The painting gear of a marking robot hangs out to one side. This arm carries it from an upright steel bracket.

Datum: the bracket's outer face, 8 mm thick steel. Distances run outward from it.

1. A horizontal steel plate, 5 mm thick, lies on top of the arm. It begins at 76 mm and ends at 288 mm.
2. A paint hose crosses the arm's line beyond 170 mm, just below the plate, and needs that room.
3. Worst load: a person leans on the gear with 200 N downward, 271 mm out and 149 mm to one side of the arm's axis.
4. Outdoors, with paint and cleaning water about.
5. We build 150 robots a year with one arm each.

The load bends and twists the arm at once: 200 × 271 = 54 N m of bending and 200 × 149 = 30 N m of torsion at the bracket. Torsion decides the section. A 25 × 25 × 3 mm angle would see over 200 MPa of shear, above the 136 MPa at which S235 yields. A closed square tube of the same size and wall sees about 10 MPa. Bending adds some 33 MPa.

The tube is 163 mm long. That gives the plate 87 mm of support on a flat top, with a straight edge on each side for welding, and ends short of the hose.

It needs no holes or bends, so it is simply sawn square from stock. The powder coat follows once bracket, arm and plate are welded together.

The model, in CadQuery:

```python
"""Side arm."""

import cadquery as cq

TUBE = 25
TUBE_WALL = 3
TUBE_R = 3.5
OUTRIGGER_Y = (-189, -50)
PAD_T = 8
BRACKET_T = 8
BRACKET_Y = OUTRIGGER_Y[0] - PAD_T
ARM_END = -368


def square_tube(length):
    """Along x, about its middle."""
    bore = TUBE - 2 * TUBE_WALL
    inside = cq.Workplane("XY").box(length, bore, bore).edges("|X").fillet(TUBE_R - TUBE_WALL)
    return cq.Workplane("XY").box(length, TUBE, TUBE).edges("|X").fillet(TUBE_R).cut(inside)


SIDE_ARM_L = BRACKET_Y - BRACKET_T - ARM_END

result = square_tube(SIDE_ARM_L)
```
